We need the wiper that keeps brush water from spraying out under the scrubbing deck. Two per robot, 100 a year, and a wear part.

It goes round the outside of a floating metal ring of 154 mm outer radius that covers 304°. Datum is the ring's lower edge. M4 screws enter the ring 6 mm above it, at 0, ±70° and ±140° from the middle of the arc. A steel band 12 mm wide, its lower edge level with the ring's, clamps the wiper from outside.

With new brushes the ring's edge hangs 14 mm above the floor. Over a brush's life the deck sinks another 31 mm, but the ring can ride up only 30 on it. After that the deck's weight would land on your part instead of the brush. It slides on stone, wet with detergent.

The height decides this part. If it touched the floor from the start, the ring would need 31 mm of travel and has 30. I let the rubber hang 12 mm below the ring, so it starts 2 mm clear. Over the brush's life it then rides up 29 mm, and the deck never rests on it.

Another 12 mm lies under the clamping band, which makes the strip 24 high. Five 4.5 mm holes, 18 above the lower edge, clear the M4 screws.

EPDM stands water and detergent. At 2 mm thick it bends round the 154 mm radius by hand, so it is simply a flat strip about 820 mm long, cut from sheet. That needs no mould and keeps a wear part cheap.

The part in CadQuery (millimetres):

```python
"""Splash skirt, drawn bent as fitted. z = 0 is its own lower edge, 12 mm below the ring's."""

import math
import cadquery as cq

CLEAR = {3: 3.4, 4: 4.5, 5: 5.5, 6: 6.6, 8: 9, 10: 11}
DECK_R = 150
SKIRT_GAP = 28
SKIRT_Z = (32, 56)
SKIRT_SCREWS = (-140, -70, 0, 70, 140)
SKIRT_T = 2
BAND_W = 12
RING_T = 3
RING_PLAY = 1
SKIRT_R, SKIRT_SCREW_Z = DECK_R + RING_PLAY + RING_T, SKIRT_Z[1] - BAND_W / 2


def polar(r, degrees, z=0):
    return r * math.cos(math.radians(degrees)), r * math.sin(math.radians(degrees)), z


half = 180 - SKIRT_GAP
skirt = (
    cq.Workplane("XZ")
    .moveTo(SKIRT_R, 0)
    .rect(SKIRT_T, SKIRT_Z[1] - SKIRT_Z[0], centered=False)
    .revolve(2 * half, (0, 0, 0), (0, 1, 0))
    .rotate((0, 0, 0), (0, 0, 1), -half)
)
for a in SKIRT_SCREWS:
    plane = cq.Plane(
        origin=polar(DECK_R, a, SKIRT_SCREW_Z - SKIRT_Z[0]), xDir=(0, 0, 1), normal=polar(1, a)
    )
    skirt = skirt.cut(cq.Workplane(plane).circle(CLEAR[4] / 2).extrude(8))

result = skirt
```
